This panel closes the rear of a cabinet compartment and helps to keep the carcass square.
- Datum: centre of the opening, which is 203 mm wide and 607 mm high between floor and top.
- Both side walls are rebated at the rear: a ledge 16 mm wide beyond the opening, 6 mm deep. Behind the ledges the walls are 25 mm plywood, with 2 mm pilot holes in its edge: 9 mm beyond the opening, five a side, 128 mm apart and centred on the opening's height.
- Floor and top are flat, without ledges.
- Load: 300 N sideways at the cabinet's top, taken by this panel alone in the worst case.
- Mains leads with plugs 40 mm across come in at floor level.
- It is fitted after the top and before the shelf and door, from behind, by the customer, who squares the carcass with it.
- Heated room; 2,000 a year.

The panel works as a shear plate, so its screws matter more than its thickness. It is 6 mm plywood with black melamine, which fills the rebates' depth.

At 234 × 606.5 mm it has 0.5 mm of play at each side, enough to go in while the carcass is being squared. Ten countersunk 3.4 mm holes take 3 mm screws, five down each side and 128 mm apart. The two rows are 221 mm apart, so a 300 N push puts 300 × 607 / 221 = 820 N on each row, or 165 N a screw on average. The corner screws take more, an estimated 220 N, which is to be tested.

A notch 127 mm wide and 50 mm high in the lower edge passes the plugs. Its 20 mm corner radius suits the router. The panel is drilled, countersunk and cut in one set-up, and its edges stay bare because the rebates cover the long ones.

The part in CadQuery (millimetres):

```python
"""Back. In the cabinet +x points down and +z to the rear; the origin is in the middle of the outer face."""

import cadquery as cq

BAY_H = 607
COMPARTMENT_W = 203
NOTCH_W = 127
NOTCH_R = 20
PANEL_PLAY = 0.5  # at each side; over the height, 0.5 in all
SYSTEM = 32
BACK_T, REBATE = 6, 16
BACK_NOTCH_H = 50  # passes CEE 7/7 and BS 1363 mains plugs
BACK_SCREW_D = 3
BACK_HOLE = 3.4
BACK_SCREW_SET, BACK_SCREW_RISES = 9, [n * 4 * SYSTEM for n in range(-2, 3)]
BACK_NOTCH = (NOTCH_W, BACK_NOTCH_H, NOTCH_R)
BACK_W, BACK_H = COMPARTMENT_W + 2 * (REBATE - PANEL_PLAY), BAY_H - PANEL_PLAY
BACK_HOLES = [(rise, s * (COMPARTMENT_W / 2 + BACK_SCREW_SET)) for s in (-1, 1) for rise in BACK_SCREW_RISES]


def notch(width, height, radius):
    """A cable notch in an edge along y."""
    return cq.Workplane("XY").rect(2 * height, width).extrude(-BACK_T).edges("|Z").fillet(radius)


back = (
    cq.Workplane("XY")
    .rect(BACK_H, BACK_W)
    .extrude(-BACK_T)
    .cut(notch(*BACK_NOTCH).translate((BACK_H / 2, 0, 0)))
    .faces(">Z")
    .workplane(origin=(0, 0, 0))
    .pushPoints(BACK_HOLES)
    .cskHole(BACK_HOLE, 2 * BACK_SCREW_D, 90)
)

result = back
```
